Between a servo motor's housing and its power cable box, a seal must keep out dust and water jets and protect three 1.7 mm cores from the edges of the window they come through. From the box's centre, with x toward the shaft end, the box has a rim of 27 by 25 mm with 2.4 mm walls and corners, and stands on two round feet, 4.8 mm across and 0.8 mm high, at x -2.5, y ±8; the window is at x -8, 6 mm along x and 14 mm across, in a wall 2 mm thick at its middle and 2.9 mm at its ends. In the box's wall toward the shaft end the rim is open over 9.1 mm for the cable, whose rubber grommet stands on the seal. An earth lug must lie on bare metal under the box, with its 6 mm washer at x 3.4, y 6.9 and its tail reaching x -3.9, y -0.9. The housing runs at up to 100 °C, and 100,000 seals are needed yearly.

One moulded piece of NBR does both jobs: a flat pad seals, and a collar hanging from it lines the window.

The pad has the box's outline and is 1 mm thick. The feet stop the box at 0.8 mm, which sets the squeeze at 20% along their line, however hard the screws are driven. Both stand at x -2.5, and the rubber pushes up to 2.5 mm nearer the shaft end, so it can tip the box: at the cable's wall, 16 mm from the feet, the squeeze can fall to about 12%, and under the soft grommet it is lower still. That end is the first to try with a water jet. Holes of 5.2 mm let the feet through and leave 1.9 mm of rubber to the outer edge.

The liner is 0.85 mm thick, with 0.05 mm of play, and leaves 4.2 by 12.2 mm for the cores. It hangs 2.6 mm down. That covers the wall over most of the window; at its rounded ends it stops up to 0.3 mm short.

An opening round the lug keeps rubber from under the earth contact. It stops 2.4 mm from the box's side, which is the width of the box's wall. One foot's hole runs into it, and there the rubber is 1.9 mm wide.

At 100 °C NBR has no margin left, which is this choice's weak point.

CAD program (CadQuery, mm):

```python
"""Power box gasket. It is open round the earth lug."""

import cadquery as cq

BREAK = 0.3
WINDOW_AT, WINDOW_L, WINDOW_W = -86, 14, 6  # way for the power cores
BOX_W = 25
BOX_CORNER = 2.4
BOX_SCREW_Y = 8
BOX_WALL = 2.4
POWER_BOX_AT = -78
POWER_BOX_L = 27
POWER_SCREW_X = -2.5
GASKET_T = 1
GASKET_HOLE = 5.2
LINER_WALL = 0.85
LINER_PLAY = 0.05
POWER_LINER_L = 2.6
EARTH_AT = (3.4, 6.9)
LUG_ROOM = (-4.1, -1.3)
WASHER_D = 6

POWER_SCREWS = [(POWER_SCREW_X, -BOX_SCREW_Y), (POWER_SCREW_X, BOX_SCREW_Y)]


def window(inset):
    """The window's outline, drawn in by inset."""
    return (
        cq.Workplane("XY")
        .center(WINDOW_AT - POWER_BOX_AT, 0)
        .slot2D(WINDOW_L - 2 * inset, WINDOW_W - 2 * inset, 90)
    )


def gasket(screws, liner):
    """A flat seal with a liner that hangs into the window."""
    return (
        cq.Workplane("XY")
        .box(POWER_BOX_L, BOX_W, GASKET_T, centered=(True, True, False))
        .edges("|Z")
        .fillet(BOX_CORNER)
        .union(window(LINER_PLAY).extrude(-liner))
        .cut(window(LINER_PLAY + LINER_WALL).extrude(liner, both=True))
        .faces(">Z")
        .workplane(origin=(0, 0, GASKET_T))
        .pushPoints(screws)
        .hole(GASKET_HOLE)
    )


(x0, y0), x1, y1 = LUG_ROOM, EARTH_AT[0] + WASHER_D / 2 + BREAK, BOX_W / 2 - BOX_WALL
lug_room = (
    cq.Workplane("XY")
    .box(x1 - x0, y1 - y0, GASKET_T, centered=False)
    .edges("|Z")
    .fillet(1)
    .translate((x0, y0, 0))
)

result = gasket(POWER_SCREWS, POWER_LINER_L).cut(lug_room)
```
